- Drives every mechanism of an industrial sewing machine at 4,500 turns a minute, two shifts a day.
- Positions in mm from the pulley end; the last hub needs the shaft to reach at least 354.
- Bearings: drawn-cup needle bearings without inner rings, for a 14 mm shaft, at 68 to 82 and 117 to 131; a 14 mm bronze bush at 334 to 346.
- Seven hubs with 14 mm bores slide on from the end. Their set screws, M4 or M5, stand at 5.2, 63.6, 105, 250.3, 304.9, 321.3 and 350.5. All point the same way, and they fix the timing.
- At 296 an oil pump's 3 mm plunger rides on the shaft and needs a stroke of about 0.5 mm. The pump body is bored to 14 mm and slides on too.
- Loads: 1.8 N·m of torque, about 150 N of belt pull at 16, and about 760 N from the needle drive at 92.
- 400 a year.

With no inner rings, the needles roll on the shaft itself, so its surface must be hard and ground. I buy hardened, ground 14 mm shafting and saw it to 354.5 mm. The ends are turned with 0.5 mm chamfers to enter the bearings.

Strength is not critical. The 760 N acts between bearings 49 mm apart and bends the shaft with about 31 MPa. The belt pulls 59 mm outside the first bearing and bends it there with about 33 MPa; the torque adds less than 5 MPa.

Every hub has to slide on, so nothing may stand above 14 mm. Seven flats, 0.8 mm deep and 6.8 mm long, take the set screws and keep their burrs below the surface. They lie on one side, so one milling set-up fixes the timing of all seven hubs.

The pump needs no separate cam. A groove 3.1 mm wide and 13.48 mm in diameter is ground 0.24 mm off centre, which gives the plunger 0.48 mm of stroke. It is 0.5 mm deep on the flats' side and almost runs out opposite.

The model, in FreeCAD:

```python
"""Main shaft."""

import FreeCAD as App
import Part
from FreeCAD import Vector
from math import cos, radians, sin

SKEW = 24.6  # main shaft to arm, in plan
NEEDLE_BAR = (-273, -125)
PLAY = 0.1
HEAD_U = (-312, -258)
SHAFT_D = 14
SHAFT_U = (-379, -24.5)
FLAT = 6.2
WHEEL_U = -378
PUMP_U = -83
PUMP_THROW = 0.24
PUMP_GROOVE = 13.48
LEVER_U = -281
CAMS_U = (-140, -117.5)
CAM_T = 2.5
TAKE_UP_U = CAMS_U[0] - CAM_T / 2
TAKE_UP_LONG = CAMS_U[1] - CAMS_U[0] + CAM_T
CRANK_U = -12
LIFT_BALL = (256, 25)
FEED_BALL = (238, 71)
LEVER_Y = 16
BALL_OFF = 9
PULLER_U = HEAD_U[0] - 10 - PLAY


def in_frame_u(x, y):
    """Place along the main shaft of a point in plan."""
    return x * cos(radians(SKEW)) - y * sin(radians(SKEW)) + NEEDLE_BAR[0]


PULLER_ECC_U = PULLER_U - 7.5
FEED_ECC_U = [in_frame_u(ball[0], LEVER_Y + BALL_OFF) - 10.6 for ball in (LIFT_BALL, FEED_BALL)]
FLATS = [WHEEL_U + 4.2, LEVER_U + 7, *[u + 3.5 for u in FEED_ECC_U], TAKE_UP_U + TAKE_UP_LONG / 2, CRANK_U - 16.5, PULLER_ECC_U + 14.2]  # the set screws on them fix the timing

PUMP_SPAN = [PUMP_U - SHAFT_U[0] + z for z in (-1.55, 1.55)]  # the pump's eccentric groove

shaft = Part.makeCylinder(SHAFT_D / 2, SHAFT_U[1] - SHAFT_U[0])
rims = [e for e in shaft.Edges if isinstance(e.Curve, Part.Circle)]
shaft = shaft.makeChamfer(0.5, rims)

flats = [
    Part.makeBox(SHAFT_D, 1, 6.8, Vector(-SHAFT_D / 2, FLAT, u - SHAFT_U[0] - 6.8 / 2))
    for u in FLATS
]

groove_long = PUMP_SPAN[1] - PUMP_SPAN[0]
groove = Part.makeCylinder(SHAFT_D, groove_long, Vector(0, 0, PUMP_SPAN[0])).cut(
    Part.makeCylinder(PUMP_GROOVE / 2, groove_long, Vector(0, -PUMP_THROW, PUMP_SPAN[0]))
)

result = shaft.cut(flats).cut(groove)
Part.show(result)
```
